- Turns the slide of a rod into the swing of a prosthetic thumb.
- Datum: the flat on the thumb's root, square to the thumb's shaft.
- Thumb: cast aluminium, 4.2 mm thick at this place, with a reamed hole of 3.98 mm whose centre is 7 mm from the shaft. Nothing may reach into the hollow behind.
- Steel rod: crosses the flat with its axis 5.28 mm away. A groove round it is 5.1 mm wide, with a floor of 2.4 mm radius and walls that reach at least 4.5 mm from the axis.
- Motion: 38° of swing, with sliding contact on the groove's walls.
- Load: 230 N along the rod, when the thumb's tip is tugged in a pinch.
- Greased, dry, one per hand: 30 a year.

The pin has two jobs at two diameters: it sits fast in soft aluminium and slides in a steel groove. I turn it in one piece from 42CrMo4 bar and blacken it.

The working end is a head of 4.99 mm diameter, which leaves 0.11 mm in the groove. It stands 2.7 mm off the flat, so its end clears the groove's floor by 0.18 mm and overlaps the lower wall by 1.9 mm.

The shank is 4.01 mm in diameter, 0.03 mm tight in its hole, and 4 mm long, so it stays inside the 4.2 mm wall. The head's underside rests on the flat and sets the depth when the pin is pressed in.

Even with the load at the very end of the head, 230 N x 2.7 mm = 621 N mm gives about 100 MPa in the shank.

The model, in OpenSCAD:

```openscad
// Thumb crank pin.

$fn = 96;

PRESS = 0.02;
THUMB_SHAFT = 4;
CRANK_STAND = 2.7;
PIN_R = 2.5;

// The head's underside lies at z = 0, and the shank points down; its end is
// 0.02 to 0.03 tight in its hole, and stops on the head's underside.
// head: overhang and height.
module headed_pin(d, length, head = [0.8, 0.7]) {
    r = (d - PRESS + min(d / 100, 0.03)) / 2;
    rotate_extrude()
        polygon([
            [0, -length],
            [r - 0.3, -length],
            [r, 0.3 - length],
            [r, 0],
            [r + head[0], 0],
            [r + head[0], head[1]],
            [0, head[1]]
        ]);
}

headed_pin(THUMB_SHAFT, 4, head = [PIN_R - THUMB_SHAFT / 2 - 0.01, CRANK_STAND]);
```
